- Seals the joint between a motor's frame and the terminal box on top of it against dust and splashing water (IP54).
- Datum: the middle of the frame's pad.
- Frame: a flat pad of 92 × 100 mm with 5 mm corners. In its middle is an opening of 76 × 72 mm with 8 mm corners, through which six leads with their lugs pass; it must stay free.
- Box: a flat floor, 3 mm thick, that covers the whole pad. Under it stand four round stops of Ø8.5 mm, at 74 × 84 mm centres. An M5 screw through each draws it onto the pad, metal on metal, which sets the gap at 1.3 mm.
- The frame is warm in service; the room is at 10 to 35 °C.
- One per pump, 3,000 a year.

The gap is fixed at 1.3 mm by metal, so the gasket only has to fill it and push back. Closed-cell EPDM foam does so with little force, which spares the box's 3 mm floor; closed cells don't soak up water. It is cut from sheet in one stroke of a steel-rule die.

- **Thickness:** 2 mm, squeezed by 0.7 mm or 35%.
- **Outline:** it covers the whole pad, which gives bands 8 mm wide along two sides and 14 mm along the others, and leaves the opening for the leads free.
- **Stop holes:** Ø9 mm, 0.25 mm clear all round, so that no foam is caught under a stop and holds the box up. At least 3 mm of foam remains on either side of each hole.

The model, in build123d:

```python
"""Box gasket."""

from build123d import *

FOAM_T = 2
PAD_L = 92
PAD_W = 100
PAD_POCKET = (76, 72)
BOX_STOP_D = 8.5
STOP_PLAY = 0.5
BOX_SCREWS = (74, 84)


def corners(size):
    return [(i * size[0] / 2, j * size[1] / 2) for i in (-1, 1) for j in (-1, 1)]


with BuildPart() as gasket:
    with BuildSketch():
        RectangleRounded(PAD_L, PAD_W, 5)
        RectangleRounded(*PAD_POCKET, 8, mode=Mode.SUBTRACT)
        with Locations(corners(BOX_SCREWS)):
            Circle((BOX_STOP_D + STOP_PLAY) / 2, mode=Mode.SUBTRACT)
    extrude(amount=FOAM_T)

result = gasket.part
```
